This shaft takes the motor's torque from the rotor hub to three planet gears. The datum is its front end; sizes in mm.

- Front bearing: bore 5, from 0 to 4. The shaft must slide out of it for service, yet push its inner ring forward with up to 17 N. That ring is 7.6 across at its face.
- Planets: 45 teeth, module 0.5, 20°, shift −0.3, axes 15 away, teeth from 5.25 to 10.25.
- Rotor hub, aluminium: starts at 13.5. Its bore is 5 across with two flats 4 apart, and is free for 10 mm. The joint must not work loose when torque reverses.
- A fixed cover with a 9.1 bore: the shaft is lowered through it and must find the planets unseen.
- Peak torque 2.89 N m either way; 2,320 rpm; grease.
- A year's need is 1,000.

Centre distance and module give 15 teeth. A shift of +0.3 matches the planets' −0.3 and also exceeds the 0.12 needed to avoid undercut.

Three planets load these few teeth, so the shaft is 16MnCr5: turned, hobbed, case-hardened, and ground on its seats.

The teeth are 6.5 mm long and overlap the planets by 0.75 mm at each end. Their front ends are bevelled by 0.5 mm to find the gaps. Collar and neck, 6.2 and 6.4 mm across, stay under the 6.55 mm root, so the hob runs out freely.

The front journal is 4.995 mm and slides in its bearing; the collar behind it pushes the ring.

The rear seat is 9 mm long, 5.02 mm round and 4.02 mm over two flats. Both are pressed by 0.02 mm, so reversing torque finds no play. Taken as a plain 4 mm round, it sees 230 MPa of shear at peak.

CAD program (CadQuery, mm):

```python
"""Sun shaft. The front ends of its teeth are bevelled, to find the planets as the rotor is lowered in."""

import math
import cadquery as cq

edge = 0.2
lead_in = 0.3
sun_press = 0.02
g5 = 0.005
front_bearing = (35, 47, 7)  # 6807-2RS C3 on the output shaft, here only to place the sun shaft; static rating 4.1 kN
inner_bearing = (35, 44, 5)  # 6707-2RS C3, the output shaft's other bearing, static rating 1.6 kN
bearing_gap = 6.5  # the housing's shoulder between their outer rings
preload_shim = (35.1, 38.5, 0.3)  # picked by measure from 0.1 to 0.9, to press the pair 0.02 together: about 230 N
sun_bearing = (5, 13, 4)  # 695-ZZ at this shaft's front end, static rating 430 N
sun_journal = sun_bearing[0] - g5
module, pressure_angle, shift = 0.5, 20, 0.3
backlash = 0.025  # taken off each gear; with the needles' play, 14 arcmin at the output
sun_teeth = 15
clamp_rim = 1.2
carrier_flange = 2.5
magnet_length = 8
sun_collar_d, sun_collar, sun_face, sun_neck_d, sun_seat_d, sun_seat = 6.2, 0.5, 6.5, 6.4, 5, 9
sun_flats, sun_bevel = 4, 0.5  # two flats clock the sun in the hub and carry the torque; they are pressed like its round
sun_across = sun_flats + sun_press
z_stator = 24
z_front_bearing = clamp_rim + preload_shim[2]
z_shoulder = z_front_bearing + front_bearing[2]
z_inner_bearing = z_shoulder + bearing_gap
z_flange = z_inner_bearing + inner_bearing[2]
z_floor = z_flange + carrier_flange
z_sun = z_floor - sun_bearing[2]
z_seat = z_stator + magnet_length


def polar(r, angle):
    return r * math.cos(math.radians(angle)), r * math.sin(math.radians(angle))


def tip_d(teeth, x=0):
    return module * (teeth + 2 + 2 * x)


def half_tooth(teeth, x, thinner, r):
    """Half the angle that an involute tooth with profile shift x takes up at radius r."""
    alpha = math.radians(pressure_angle)
    here = math.acos(min(1, module * teeth / 2 * math.cos(alpha) / r))
    at_pitch = (math.pi / 2 + 2 * x * math.tan(alpha) - thinner / module) / teeth
    return math.degrees(at_pitch + math.tan(alpha) - alpha - math.tan(here) + here)


def gear_outline(teeth, x=0, play=backlash):
    """Involute teeth with round roots, the first on +x."""
    r_pitch, r_tip = module * teeth / 2, tip_d(teeth, x) / 2
    bottom = r_tip - 2.25 * module
    start = max(bottom + 0.4 * module, r_pitch * math.cos(math.radians(pressure_angle)))
    flank = [(r, half_tooth(teeth, x, play, r)) for r in (start + (r_tip - start) * f for f in (0, 0.15, 0.5, 1))]
    step = 360 / teeth
    outline = cq.Workplane("XY").moveTo(*polar(start, -flank[0][1]))
    for k in range(teeth):
        middle = k * step
        rising = [polar(r, middle - a) for r, a in flank]
        falling = [polar(r, middle + a) for r, a in reversed(flank)]
        outline = (
            outline.spline(rising[1:], includeCurrent=True)
            .threePointArc(polar(r_tip, middle), falling[0])
            .spline(falling[1:], includeCurrent=True)
            .threePointArc(polar(bottom, middle + step / 2), polar(start, middle + step - flank[0][1]))
        )
    return outline.close()


sun_teeth_from = sun_bearing[2] + sun_collar
sun_shoulder = z_seat - z_sun
sun_length = sun_shoulder + sun_seat

tip = tip_d(sun_teeth, shift)
teeth = gear_outline(sun_teeth, shift).extrude(sun_face).translate((0, 0, sun_teeth_from))
tooth_ends = (
    cq.Workplane("XZ")
    .polyline([
        (tip / 2 - sun_bevel - edge, sun_teeth_from - edge),
        (tip / 2 + edge, sun_teeth_from - edge),
        (tip / 2 + edge, sun_teeth_from + sun_bevel + edge),
    ])
    .close()
    .revolve(360, (0, 0, 0), (0, 1, 0))
)
flats = (
    cq.Workplane("XY", origin=(0, 0, sun_shoulder))
    .pushPoints([((sun_across + sun_seat_d) / 2, 0), (-(sun_across + sun_seat_d) / 2, 0)])
    .rect(sun_seat_d, 2 * sun_seat_d)
    .extrude(sun_length - sun_shoulder)
)

sun = (
    cq.Workplane("XY")
    .circle(sun_journal / 2).extrude(sun_bearing[2])
    .faces("<Z").edges().chamfer(lead_in)
    .faces(">Z").workplane().circle(sun_collar_d / 2).extrude(sun_collar)
    .faces(">Z").workplane().circle(sun_neck_d / 2).extrude(sun_shoulder - sun_teeth_from)
    .faces(">Z").workplane().circle((sun_seat_d + sun_press) / 2).extrude(sun_seat)
    .faces(">Z").edges().chamfer(lead_in)
    .union(teeth)
    .cut(tooth_ends)
    .cut(flats)
)

result = sun
```
